Outer insulation for a furnace chamber that splits through its tube's axis into a fixed half and a door. Sizes are from the axis and the seam.

- The cavity is at up to 1700 °C. A hot-face ring, 150 mm inside and 200 mm outside, stands between it and this part.
- Each half has a steel casing 280 mm wide and 140 mm deep inside. At the seam its lips turn in to 129 mm from the axis and lie 1 to 2 mm behind the seam.
- Four equal layers fill the casing's 340 mm of height.
- The seam must give heat no straight way out, yet the door hangs on its hinges alone: the insulation may not guide or carry it.
- The door swings about an upright axis in the seam's plane, 176 mm to the right.
- Both halves should use the same part.
- 210 a year; one layer of the eight is a different part, with sensor holes.

Board that fills the casing outside and fits the ring inside needs no other shape: a block 280 × 140 × 85 mm with a half-round recess of 200 mm. Away from the seam, at least 40 mm of fibre then lies behind the ring. I choose alumina fibre board of the 1600 °C grade, because the ring takes the first part of the drop from 1700 °C. It is milled dry.

A flat seam would let heat shine straight through. So one side has a tongue 12 mm wide and 6 mm long, and the other a groove 14 mm wide and 7 mm deep. Turned half round the tube's axis, the same board fits the opposite half, tongue to groove.

The 1 mm of play round the tongue keeps the door's weight off the fibre. It also lets the door swing: near the hinge the tongue's tip moves sideways by only √(68² + 6²) − 68 = 0.3 mm.

The outer corners at the seam are cut back 3 mm, so the casing's lips lie in front of the board and hold it in.

CAD program (FreeCAD, mm):

```python
"""Backup board."""

import FreeCAD as App
import Part
from FreeCAD import Vector

SEAM = 1
CASING, CASING_T = 140, 1
LIP = 12
LINING_H = 340
BOARDS = 4
BOARD_T, LINING_CORNER = LINING_H / BOARDS, 2
HOT_D = 200
TONGUE_X, TONGUE_W, TONGUE_H = 114, 12, 6
LAP_PLAY = 1  # between tongue and groove, at the sides and the tip, so that the door hangs on its hinges alone


def block(x0, x1, y0, y1, z0, z1):
    return Part.makeBox(x1 - x0, y1 - y0, z1 - z0, Vector(x0, y0, z0))


def mirrored(half):
    """A whole outline from its half on the +u side."""
    return half + [(-u, v) for u, v in reversed(half)]


def seam_groove(height):
    half = TONGUE_W / 2 + LAP_PLAY
    return block(-TONGUE_X - half, -TONGUE_X + half, 0, TONGUE_H + LAP_PLAY, 0, height)


def backup_board():
    """A tongue on one side of the seam enters the other half's groove."""
    lip_x, lip_y = CASING - LIP, SEAM + 2 * CASING_T  # clear of the lip's bend
    points = mirrored([(lip_x, 0), (lip_x, lip_y), (CASING, lip_y), (CASING, CASING)])
    outline = Part.makePolygon([Vector(x, y, 0) for x, y in points + points[:1]])
    board = Part.Face(outline).extrude(Vector(0, 0, BOARD_T))
    corners = [
        e for e in board.Edges
        if abs(abs(e.CenterOfMass.x) - CASING) < 0.01 and abs(e.CenterOfMass.y - CASING) < 0.01
    ]
    board = board.makeFillet(LINING_CORNER, corners)
    board = board.cut(Part.makeCylinder(HOT_D / 2, BOARD_T))
    tongue = block(TONGUE_X - TONGUE_W / 2, TONGUE_X + TONGUE_W / 2, -TONGUE_H, 0, 0, BOARD_T)
    board = board.fuse(tongue).removeSplitter()
    return board.cut(seam_groove(BOARD_T))


result = backup_board()
Part.show(result)
```
